Crossmembers in a gym cage end in a flange that joins a 75 mm wide, 45 mm high steel tube to the flat side of a rail, which is 75 mm high at its lowest. From the tube's axis, the rail's M10 bolts lie 80 mm to each side and 25 mm above and below, and each clamps 20 kN. A user on the pull-up handles can load the joint with 180 N m of twist about the tube's axis and 200 N m of bending in the vertical plane; the tube is welded on first, and the assembly must drain through this end during pretreatment and coating. Four go into each cage, or 2,400 a year.

Bending decides the plate. The bolt rows are 50 mm apart, so 200 N m pulls with 4 kN on the upper row, or 2 kN a bolt, well under the 20 kN clamp. Each bolt sits 42.5 mm outside the tube's side, which gives 85 N m in the plate. Taken by half the plate's height, 37.5 mm at 8 mm thick, that is about 212 MPa. I therefore use S355, as S235 would leave little margin.

The outline is 200 x 75 mm with arched ends, so it matches the lowest rail and leaves about 11 mm of metal outside each hole towards the end. Between a 20 mm washer and the tube there is 32.5 mm for the weld and a spanner.

Laser cutting makes the outline, the four 11 mm holes and a 22 mm drain in one pass. The drain opens into the tube and is hidden against the rail afterwards.

CAD program (FreeCAD, mm):

```python
"""Cross flange."""

import math

import FreeCAD as App
import Part
from FreeCAD import Vector

TUBE_R = 5
SMALL_H = 75
PLATE_T = 8
M10_HOLE = 11
DRAIN_D = 22
CROSS_FLANGE_L, BOLTS_Y, BOLTS_Z = 200, 160, 50

corner_x = math.sqrt((CROSS_FLANGE_L / 2) ** 2 - (SMALL_H / 2) ** 2)

p1 = Vector(-corner_x, -SMALL_H / 2, 0)
p2 = Vector(corner_x, -SMALL_H / 2, 0)
p3 = Vector(corner_x, SMALL_H / 2, 0)
p4 = Vector(-corner_x, SMALL_H / 2, 0)

outline = Part.Wire([
    Part.LineSegment(p1, p2).toShape(),
    Part.Arc(p2, Vector(CROSS_FLANGE_L / 2, 0, 0), p3).toShape(),
    Part.LineSegment(p3, p4).toShape(),
    Part.Arc(p4, Vector(-CROSS_FLANGE_L / 2, 0, 0), p1).toShape(),
])
flange = Part.Face(outline).extrude(Vector(0, 0, PLATE_T))

corner_edges = [e for e in flange.Edges if e.BoundBox.ZLength > PLATE_T / 2]
flange = flange.makeFillet(TUBE_R, corner_edges)

holes = [
    Part.makeCylinder(M10_HOLE / 2, PLATE_T, Vector(x, y, 0))
    for x in (-BOLTS_Y / 2, BOLTS_Y / 2)
    for y in (-BOLTS_Z / 2, BOLTS_Z / 2)
]
holes.append(Part.makeCylinder(DRAIN_D / 2, PLATE_T))
flange = flange.cut(holes)

result = flange
Part.show(result)
```
